This is the trunk of a small walking, talking desk robot; 400 are needed a year. Datum: middle of the underside, y rearward, z up. Two servos, 22.5 × 12.1 mm with tab holes 28 mm apart, stand shaft down at x = ±24.5, y = 0, with their gear towers ending at z = 1.8; the ankles' leads rise beside them. The arms swing about fore-and-aft axes at x = ±50, z = 32. Each arm fills y = −15 to 17 and has a 4 mm peg in front and a servo horn behind, its far face at y = 23. Inside go a forward-facing screen (31.5 × 33.7 × 2.3 mm), an upright board behind it (63 × 37.5 × 1.6), a speaker (20 × 30 × 6.8), a cell (30 × 11 × 42) and a USB-C panel socket (13.4 × 5.6). The board's microphone listens through the front at x = 18, z = 27.5, with a foam gasket between board and tub. Through the floor pass its switch's knob (x = 24.7, y = −25.05, 2 mm of travel along x), its button's stem (x = 0, y = −18.55) and its charge lamp's light (x = −4.8, y = −20.3); a countersunk M2 screw from below (x = −9.6, y = −19.3) holds the board by a threaded block. The arms' leads come in through the side walls. A lid snaps on top. The hips carry 2.8 N, indoors.

Everything meets here, so I make one piece of it: a 69 × 60 × 42.5 mm box with 2 mm walls and two cheeks a side. At 400 a year it is printed in PLA, floor down. The cheeks' undersides rise at 40°, so they print without support.

Each hip servo rests with its tabs on two posts, at z = 10.1, and is screwed down from above. The floor is open round the shaft, so that the ankle's lead can follow the turning leg.

The front cheek is 3.6 mm thick with a 4.6 mm hole for the peg. The rear one is 4.5 mm: 2 for the horn's pocket, 1.3 under the screw's head and 1.2 of recess. A 1 mm gap in front of the arm takes up printing scatter.

Screen and board slide down rails and grooves from the open top. A low frame and ribs place speaker and cell. The socket's cut-out has 0.2 mm of play a side.

The part in build123d (millimetres):

```python
"""Tub."""

import math
from build123d import *

LEFT, RIGHT = 1, -1
SIDES = {LEFT: "left", RIGHT: "right"}
ABOVE = (Align.CENTER, Align.CENTER, Align.MIN)
PLAY, CLEAR, LEAD_IN = 0.2, 0.55, 0.3
TAB_PILOT_D = 1.35
PILOT_DEPTH = 7.5
PASSAGE_D = 2.4
RECESS_D = 4.4
SCREW_WEB = 1.3
SERVO_L = 22.5
SERVO_W = 12.1
SERVO_NEAR = 5.9
SERVO_MID = SERVO_L / 2 - SERVO_NEAR
TAB_PITCH = 28
TAB_SEAT = 8.3
TAB_HOLES = (SERVO_MID - TAB_PITCH / 2, SERVO_MID + TAB_PITCH / 2)
HORN_HUB_D = 7
HORN_L = 12
HORN_TIP_W = 4.4
HORN_TOP = 4.5
HORN_POCKET = 2
HORN_FACE = HORN_TOP - HORN_POCKET
BODY_W, BODY_D, BODY_R, TUB_H, TUB_EDGE_R = 69, 60, 7, 42.5, 2
WALL, FLOOR, ROOM_R = 2, 2, 4
ROOM_X, ROOM_Y = BODY_W / 2 - WALL, BODY_D / 2 - WALL
WINDOW, WINDOW_Z, BEZEL = 30, 22, 1.2
MIC_X, MIC_Z, MIC_D = 18, 27.5, 1.4
HIP_X, HIP_GAP = 24.5, 0.7
HIP_TOWER_Z = HORN_FACE - HIP_GAP
POST_L, POST_WING, POST_WALL, HUB_WAY_D, FLOOR_WAY_R = 5, 1.5, 2, 12.4, 12
PLUG_WAY, PLUG_WAY_Y, PRY_NOTCH = (7, 15), 3, (10, 1)
ARM_WAY, ARM_WAY_Y, ARM_WAY_Z = (10, 6), -2, 34.5
GRILLE_SLOTS, GRILLE_PITCH, GRILLE_SLOT = 6, 4, (13, 2)
RIB = 1.4
SHOULDER_X, SHOULDER_Z = 50, 32
CHEEK_TOP, CHEEK_ROOT, CHEEK_SLOPE, CHEEK_R, CHEEK_EDGE_R = 38.7, 7.5, 40, 5.5, 0.8
FRONT_CHEEK_Y, FRONT_CHEEK_T, FRONT_CHEEK_TIP = -19.6, 3.6, 54.4
REAR_CHEEK_Y, REAR_CHEEK_T = 21, 4.5
REAR_CHEEK_TIP = 55.2
PEG_HOLE_D = 4.6
SNAP_YS = (-13, 20.4)
SNAP_W = 7
SNAP_L = 20
SNAP_BARB = 0.7
SNAP_NOSE = 3
ARM_TOWER_Y = REAR_CHEEK_Y - HORN_FACE
SCREEN_W, SCREEN_H, SCREEN_T, SCREEN_TOP = 31.5, 33.7, 2.3, 38.2
SCREEN_PLAY, RAIL_T, RAIL_LAP, RAIL_TOP, CHANNEL_FLARE, LEDGE_W = 0.25, 1.4, 1.3, 36, 0.6, 6
CHANNEL_X, CHANNEL_Y = SCREEN_W / 2 + SCREEN_PLAY, BEZEL - BODY_D / 2
SCREEN_BACK = CHANNEL_Y + SCREEN_PLAY + SCREEN_T
BOARD_W = 63
BOARD_H = 37.5
BOARD_T = 1.6
BOARD_GRIP = 1.3
BOARD_Y = -22.9
BOARD_BACK = BOARD_Y + BOARD_T
GROOVE_W, GROOVE_BACK = BOARD_T + 2 * PLAY, 0.05  # the foam holds the board at the groove's rear flank
GROOVE_Y = BOARD_BACK + GROOVE_BACK - GROOVE_W / 2
MIC_GASKET = (4, 6)
MIC_GASKET_GAP = 1.4
SWITCH_AT = (-24.7, 2.6)
BUTTON_AT, LAMP_AT, LAMP_HOLE_D = (0, 2.2), (4.8, 2.4), 2  # the chat button and the charge lamp lie between the legs
BLOCK_X = 9.6
BLOCK_W = 4
BOARD_SCREW_HEAD_D = 4.5
BOARD_SCREW_AT = (-BLOCK_X, BOARD_BACK + BLOCK_W / 2)
SWITCH_BODY = (8.6, 4.4, 4.3)
KNOB = 2
SWITCH_TRAVEL = 2
BUTTON_BODY = (4.5, 3.6, 5)
BUTTON_AXIS = 2.75
STEM_D = 2.5
USB_X, USB_Z = -22.5, 31
USB_BODY = (13.4, 5.6, 9)
USB_BARB = 0.7
USB_CATCH_ROOM = 0.25  # between the wall and the socket's barbs
CELL = (30, 11, 42)
CELL_PAD_T = 1
CELL_RIB_H = 20
CELL_Y = ROOM_Y - CELL_PAD_T - CELL[1] / 2
SPEAKER = (20, 30, 6.8)
SPEAKER_Y = -0.9
SPEAKER_RIB_H = 4


def block(xs, ys, zs, mode=Mode.ADD):
    """A box between two limits on each axis."""
    with Locations(Vector(*(sum(limits) / 2 for limits in (xs, ys, zs)))):
        Box(*(abs(b - a) for a, b in (xs, ys, zs)), mode=mode)


def about(middle, size):
    return middle - size / 2, middle + size / 2


def upright(y):
    """The plane of x and z at y; its normal points to the front."""
    return Plane.XZ.offset(-y)


def shaft_plane(origin, shaft, along):
    """Where a servo or a horn lies: z along its shaft, x along its case or blade."""
    return Plane(origin, x_dir=along, z_dir=shaft)


def shoulder_horn_plane(side):
    return shaft_plane((side * SHOULDER_X, ARM_TOWER_Y, SHOULDER_Z), (0, 1, 0), (-side, 0, 0))


USB = Plane((USB_X, BODY_D / 2, USB_Z), x_dir=(0, 0, 1), z_dir=(0, 1, 0))


def horn_outline(play=0):
    with BuildSketch() as outline:
        Circle(HORN_HUB_D / 2 + play)
        root, tip = HORN_HUB_D * 0.4 + play, HORN_TIP_W / 2 + play
        Polygon((0, -root), (HORN_L + play, -tip), (HORN_L + play, tip), (0, root), align=None)
    return outline.sketch


def lead_in_hole(plane, d, depth):
    """A hole from the plane's origin against its normal, with a chamfered mouth."""
    with Locations(plane):
        CounterSinkHole(d / 2, d / 2 + LEAD_IN, depth, 90)


def screw_seat(plane, depth):
    """Passage and head recess of a screw that comes down the plane's normal and bears SCREW_WEB above it."""
    with Locations(plane):
        Cylinder(PASSAGE_D / 2, SCREW_WEB, align=ABOVE, mode=Mode.SUBTRACT)
    with Locations(plane.offset(SCREW_WEB)):
        Cylinder(RECESS_D / 2, depth - SCREW_WEB, align=ABOVE, mode=Mode.SUBTRACT)


def horn_seat(plane, thickness):
    """The pocket that keys a horn in a wall of that thickness, and the seat of its centre screw."""
    extrude(plane.offset(HORN_FACE) * horn_outline(PLAY), HORN_POCKET, dir=plane.z_dir, mode=Mode.SUBTRACT)
    with Locations(plane.offset(HORN_FACE)):
        Cone(HORN_HUB_D / 2 + PLAY + LEAD_IN, HORN_HUB_D / 2, LEAD_IN + PLAY, align=ABOVE, mode=Mode.SUBTRACT)
    screw_seat(plane.offset(HORN_TOP), thickness - HORN_POCKET)


def cheek(y, thickness, tip):
    """A shoulder cheek on the left wall, from y rearward."""
    slope, root = math.tan(math.radians(CHEEK_SLOPE)), ROOM_X - 1
    with BuildPart() as plate:
        with BuildSketch(upright(y)) as outline:
            Polygon((root, CHEEK_ROOT + (root - BODY_W / 2) * slope), (tip, CHEEK_ROOT + (tip - BODY_W / 2) * slope), (tip, CHEEK_TOP), (root, CHEEK_TOP), align=None)
            fillet(outline.vertices().group_by(Axis.X)[-1], CHEEK_R)
        extrude(amount=-thickness)
        fillet([e for e in plate.edges().group_by(Axis.Y)[0 if y < 0 else -1] if e.center().X > ROOM_X], CHEEK_EDGE_R)
    return plate.part


seat = HIP_TOWER_Z + TAB_SEAT
with BuildPart() as tub:
    with BuildSketch():
        RectangleRounded(BODY_W, BODY_D, BODY_R)
    extrude(amount=TUB_H)
    fillet(tub.edges().group_by(Axis.Z)[0], TUB_EDGE_R)
    for plate in (cheek(FRONT_CHEEK_Y, FRONT_CHEEK_T, FRONT_CHEEK_TIP), cheek(REAR_CHEEK_Y, REAR_CHEEK_T, REAR_CHEEK_TIP)):
        add([plate, plate.mirror(Plane.YZ)])
    with BuildSketch(Plane.XY.offset(FLOOR)):
        RectangleRounded(2 * ROOM_X, 2 * ROOM_Y, ROOM_R)
    extrude(amount=TUB_H, mode=Mode.SUBTRACT)

    # Face: the microphone's duct, the screen's rails, channel and ledges, and the window
    duct_y = BOARD_Y - MIC_GASKET_GAP
    with BuildSketch(Plane.YZ.offset(MIC_X)):
        Polygon((-ROOM_Y - 1, FLOOR), (duct_y, FLOOR), (duct_y, MIC_Z + 4), (-ROOM_Y - 1, MIC_Z + 9), align=None)
    extrude(amount=MIC_GASKET[0] / 2, both=True)
    rail_y, ledge = SCREEN_BACK + SCREEN_PLAY, SCREEN_TOP - SCREEN_H
    for side in SIDES:
        block((side * (SCREEN_W / 2 - RAIL_LAP), side * (CHANNEL_X + RAIL_T)), (-ROOM_Y, rail_y + RAIL_T), (FLOOR, RAIL_TOP))
    with BuildSketch(Plane.YZ):
        Polygon(
            (CHANNEL_Y, ledge), (rail_y, ledge), (rail_y, RAIL_TOP - 1), (rail_y + LEAD_IN, RAIL_TOP), (rail_y + LEAD_IN, TUB_H),
            (CHANNEL_Y - LEAD_IN, TUB_H), (CHANNEL_Y, TUB_H - 1), align=None,
        )
    extrude(amount=CHANNEL_X, both=True, mode=Mode.SUBTRACT)
    with BuildSketch(upright(CHANNEL_Y)):
        with Locations((0, TUB_H)):
            Trapezoid(2 * (CHANNEL_X + CHANNEL_FLARE), 2 * CHANNEL_FLARE, math.degrees(math.atan(2)), rotation=180, align=(Align.CENTER, Align.MIN))
    extrude(amount=BEZEL - WALL, mode=Mode.SUBTRACT)
    for side in SIDES:
        block((side * (CHANNEL_X - LEDGE_W), side * CHANNEL_X), (-ROOM_Y, rail_y), (FLOOR, ledge))
    block(about(0, 2 * (CHANNEL_X - LEDGE_W)), (CHANNEL_Y, -ROOM_Y), (FLOOR, ledge), Mode.SUBTRACT)
    with BuildSketch(Plane.YZ):
        with Locations((CHANNEL_Y, WINDOW_Z - WINDOW / 2)):
            RegularPolygon(LEAD_IN, 4)
    extrude(amount=WINDOW / 2 - 0.5, both=True, mode=Mode.SUBTRACT)
    with BuildSketch(upright(-BODY_D / 2)):
        with Locations((0, WINDOW_Z)):
            RectangleRounded(WINDOW, WINDOW, 0.5)
        with Locations((MIC_X, MIC_Z)):
            Circle(MIC_D / 2)
    extrude(amount=-(BODY_D / 2 + duct_y), mode=Mode.SUBTRACT)

    for side in SIDES:
        # Groove for the board's edge
        edge = BOARD_W / 2
        block((side * (edge - BOARD_GRIP), side * ROOM_X), about(GROOVE_Y, GROOVE_W + 2 * RIB), (FLOOR, FLOOR + BOARD_H - 1))
        with BuildSketch(Plane.YZ.offset(side * (edge + PLAY))):
            with Locations((GROOVE_Y, FLOOR)):
                Rectangle(GROOVE_W, BOARD_H, align=(Align.CENTER, Align.MIN))
            with Locations((GROOVE_Y, FLOOR + BOARD_H - 1)):
                Rectangle(GROOVE_W, GROOVE_W, rotation=45)
        extrude(amount=-side * (BOARD_GRIP + PLAY), mode=Mode.SUBTRACT)

        # Two posts that hold the hip servo by its ends and tabs
        x = side * HIP_X
        with BuildSketch(Plane.XY.offset(FLOOR)):
            with Locations((x, SERVO_MID)):
                RectangleRounded(SERVO_W + 2 * (PLAY + POST_WALL), SERVO_L + 2 * (PLAY + POST_L), 1)
                Rectangle(SERVO_W + 2 * PLAY, SERVO_L + 2 * PLAY, mode=Mode.SUBTRACT)
                Rectangle(2 * SERVO_W, SERVO_L - 2 * POST_WING, mode=Mode.SUBTRACT)
        extrude(amount=seat - FLOOR)
        with BuildSketch(Plane.XY.offset(seat - LEAD_IN)):
            with Locations((x, SERVO_MID)):
                Rectangle(SERVO_W + 2 * PLAY, SERVO_L + 2 * PLAY)
        extrude(amount=LEAD_IN, taper=-45, mode=Mode.SUBTRACT)
        for y in TAB_HOLES:
            lead_in_hole(Plane((x, y, seat)), TAB_PILOT_D, PILOT_DEPTH)

        # The floor is open for the gear tower, for the ankle's lead at any yaw and for its plug
        with BuildSketch():
            with Locations((x, 0)):
                Circle(FLOOR_WAY_R)
            with Locations((0, -1)):
                Rectangle(2 * ROOM_X - 1, BODY_D, align=(Align.CENTER, Align.MIN), mode=Mode.INTERSECT)
            with Locations((x - side * (FLOOR_WAY_R + PLAY - PLUG_WAY[0] / 2), PLUG_WAY_Y)):
                RectangleRounded(*PLUG_WAY, 1)
            with Locations((x, 0)):
                Circle(HUB_WAY_D / 2)
        extrude(amount=FLOOR, mode=Mode.SUBTRACT)

        # Shoulder: the peg's bearing, the horn's seat and the way for the arm's lead
        for plane in (Plane((side * SHOULDER_X, FRONT_CHEEK_Y, SHOULDER_Z), z_dir=(0, -1, 0)), Plane((side * SHOULDER_X, FRONT_CHEEK_Y + FRONT_CHEEK_T, SHOULDER_Z), z_dir=(0, 1, 0))):
            lead_in_hole(plane, PEG_HOLE_D, FRONT_CHEEK_T)
        horn_seat(shoulder_horn_plane(side), REAR_CHEEK_T)
        with BuildSketch(Plane.YZ.offset(side * ROOM_X)):
            with Locations((ARM_WAY_Y, ARM_WAY_Z)):
                RectangleRounded(*ARM_WAY, 1.5)
        extrude(amount=side * WALL, mode=Mode.SUBTRACT)

        # Catches for the lid's snaps
        z = TUB_H - SNAP_L
        for y in SNAP_YS:
            block((side * (ROOM_X - 1), side * (ROOM_X + SNAP_BARB + PLAY / 2)), about(y, SNAP_W + 2 * CLEAR), (z - SNAP_NOSE - CLEAR, z), Mode.SUBTRACT)

        # Rib beside the cell
        x = CELL[0] / 2 + PLAY
        block((side * x, side * (x + RIB)), (CELL_Y - CELL[1] / 2, ROOM_Y), (FLOOR, CELL_RIB_H))

    # The speaker's frame
    with BuildSketch(Plane.XY.offset(FLOOR)):
        with Locations((0, SPEAKER_Y)):
            RectangleRounded(SPEAKER[0] + 2 * (PLAY + RIB), SPEAKER[1] + 2 * (PLAY + RIB), 2)
            Rectangle(SPEAKER[0] + 2 * PLAY, SPEAKER[1] + 2 * PLAY, mode=Mode.SUBTRACT)
    extrude(amount=SPEAKER_RIB_H)
    with BuildSketch(Plane.XY.offset(FLOOR + SPEAKER_RIB_H - LEAD_IN)):
        with Locations((0, SPEAKER_Y)):
            Rectangle(SPEAKER[0] + 2 * PLAY, SPEAKER[1] + 2 * PLAY)
    extrude(amount=LEAD_IN, taper=-45, mode=Mode.SUBTRACT)
    for x, width in ((-BUTTON_AT[0], BUTTON_BODY[0]), (-BLOCK_X, BLOCK_W)):
        block(about(x, width + 2 * CLEAR), (BOARD_BACK, SPEAKER_Y - SPEAKER[1] / 2 - PLAY), (FLOOR, FLOOR + SPEAKER_RIB_H), Mode.SUBTRACT)

    # Openings in the floor: grille, the switch's knob, the button's stem and the lamp's light
    with BuildSketch():
        with Locations((0, SPEAKER_Y)), GridLocations(0, GRILLE_PITCH, 1, GRILLE_SLOTS):
            SlotOverall(*GRILLE_SLOT)
        with Locations((-SWITCH_AT[0], BOARD_Y - SWITCH_BODY[2] / 2)):
            Rectangle(KNOB + SWITCH_TRAVEL + 2 * CLEAR, KNOB + 2 * CLEAR)
        with Locations((-LAMP_AT[0], BOARD_BACK + LAMP_HOLE_D / 2)):
            Circle(LAMP_HOLE_D / 2)
    extrude(amount=FLOOR, mode=Mode.SUBTRACT)
    lead_in_hole(Plane((-BUTTON_AT[0], BOARD_BACK + BUTTON_AXIS, FLOOR)), STEM_D + 2 * CLEAR, FLOOR)
    with Locations(Plane(BOARD_SCREW_AT, z_dir=(0, 0, -1))):
        CounterSinkHole(PASSAGE_D / 2, BOARD_SCREW_HEAD_D / 2, FLOOR, 90)

    # Cut-out for the charging socket
    with BuildSketch(USB):
        RectangleRounded(USB_BODY[0] + 2 * PLAY, USB_BODY[1] + 2 * PLAY, 0.5)
    extrude(amount=-WALL, mode=Mode.SUBTRACT)
    with BuildSketch(USB.offset(-LEAD_IN)):
        RectangleRounded(USB_BODY[0] + 2 * PLAY, USB_BODY[1] + 2 * PLAY, 0.5)
    extrude(amount=LEAD_IN, taper=-45, mode=Mode.SUBTRACT)

    # Relief inside the wall, into which the socket's wings spring out
    with BuildSketch(USB.offset(-WALL)):
        RectangleRounded(USB_BODY[0] + 2 * (USB_BARB + CLEAR), USB_BODY[1] + 2 * PLAY, 0.5)
    extrude(amount=USB_CATCH_ROOM, mode=Mode.SUBTRACT)

    # Notch in the rear rim for the fingernail that lifts the lid
    block(about(0, PRY_NOTCH[0]), (ROOM_Y, BODY_D / 2), (TUB_H - PRY_NOTCH[1], TUB_H), Mode.SUBTRACT)

result = tub.part
```
